- Carries a wire feeder on a robot's elbow, and insulates it: the wire drive is live at welding voltage.
- Datum: a point on the elbow's flat top; x forward, y to the side.
- Elbow: M6 threads, 10 deep, at x = -62 and 30, y = ±26. A Ø20 cable hole at x = -28, y = 0 goes on up into the feeder. Two Ø8 tool holes at x = -67, y = ±13.5 must be covered.
- Feeder: sheet floor 2 mm thick, x = -98 to 106, fixed with M5 at x = -42 and 74, y = ±34.
- Wire drive: two live M4 screws at x = 8 and 48, y = 33.
- A Ø10 steel rod, which holds up the torch cable, enters from the front on y = 0, ends at x = 40 and has an upright Ø4.2 hole through it at x = 48. A 100 N pull acts on it 377 from the datum. It must not turn or slide out.
- The feeder weighs about 6 kg and tilts with the arm.
- 300 a year.

The part must insulate, hold threads and grip a lever, so I mill it from phenolic laminate, 160 x 90 x 20. Softer plastics would creep under the screws.

The thickness comes from the fixings. The live M4 threads are 12 deep, and below the drill's point about 5 mm of laminate still parts them from the elbow. The M6 heads are sunk 11 mm, so they stay clear of the feeder's floor, and 9 mm is left under them.

The rod sits in a 10.1 hole, 45 deep at mid-height, with 5 mm of laminate above and below. A pull of 100 N at 292 mm from the pad's front edge makes 29 N m, or about 9 MPa on the hole's wall. The laminate can carry that, but its layers could be prised apart, so this is to be tested. An M4 set screw through the pad pins the rod.

The pad's rear edge lies 4 mm past the tool holes and closes them. The Ø20 cable hole runs straight through.

The model, in FreeCAD:

```python
"""Feeder pad."""

import FreeCAD as App
import Part
from FreeCAD import Vector

PITCH = {4: 0.7, 5: 0.8}
TAP_DRILL = {4: 3.3, 5: 4.2}
CLEAR = {6: 6.6}
PILOT_PITCHES = 3  # a blind thread is drilled this much deeper
POINT = 0.3  # height of a drill's point, in diameters
LEAD_IN = 0.5
DOWN = Vector(0, 0, -1)


def grid(across, along):
    return [(a, b) for a in across for b in along]


RISER = (-28, 0)  # the lead of the torch's collision switch
RISER_D = 20
PAD_X, PAD_L, PAD_W, PAD, PAD_R = 5, 160, 90, 20, 8
PAD_HOLES = grid((-62, 30), (-26, 26))
SINK_D, SINK = 13, 11
CHASSIS_THREADS = grid((-42, 74), (-34, 34))
STAY_D = 10
STAY_FROM = 40
STAY_LOCK = (STAY_FROM + 8, 0)  # a long set screw pins the stay
FEED_SCREWS = [(8, 33), (48, 33)]


def drill(mouth, way, d, depth):
    """A blind hole with the drill's point."""
    return [
        Part.makeCylinder(d / 2, depth, mouth, way),
        Part.makeCone(d / 2, 0, POINT * d, mouth + way * depth, way),
    ]


def tap(points, d, depth):
    """Blind threads in the top face, at their major diameter."""
    cutters = []
    for x, y in points:
        mouth = Vector(x, y, PAD)
        cutters.append(Part.makeCylinder(d / 2, depth, mouth, DOWN))
        cutters += drill(mouth, DOWN, TAP_DRILL[d], depth + PILOT_PITCHES * PITCH[d])
    return cutters


def feeder_pad_outline():
    block = Part.makeBox(PAD_L, PAD_W, PAD, Vector(PAD_X - PAD_L / 2, -PAD_W / 2, 0))
    corners = [e for e in block.Edges if abs(e.BoundBox.ZLength - PAD) < 0.01]
    return block.makeFillet(PAD_R, corners)


pad = feeder_pad_outline()

riser = [
    Part.makeCylinder(RISER_D / 2, PAD, Vector(*RISER, 0)),
    Part.makeCone(RISER_D / 2 + LEAD_IN, RISER_D / 2, LEAD_IN, Vector(*RISER, PAD), DOWN),
]
pad = pad.cut(riser)

screws = []
for x, y in PAD_HOLES:
    screws.append(Part.makeCylinder(CLEAR[6] / 2, PAD, Vector(x, y, 0)))
    screws.append(Part.makeCylinder(SINK_D / 2, SINK, Vector(x, y, PAD), DOWN))
pad = pad.cut(screws)

pad = pad.cut(tap(CHASSIS_THREADS, 5, 13))
pad = pad.cut(tap(FEED_SCREWS, 4, 12))

stay_mouth = Vector(PAD_X + PAD_L / 2, 0, PAD / 2)
pad = pad.cut(drill(stay_mouth, Vector(-1, 0, 0), STAY_D + 0.1, stay_mouth.x - STAY_FROM))
pad = pad.cut(Part.makeCylinder(4 / 2, PAD, Vector(*STAY_LOCK, 0)))

result = pad.removeSplitter()
Part.show(result)
```
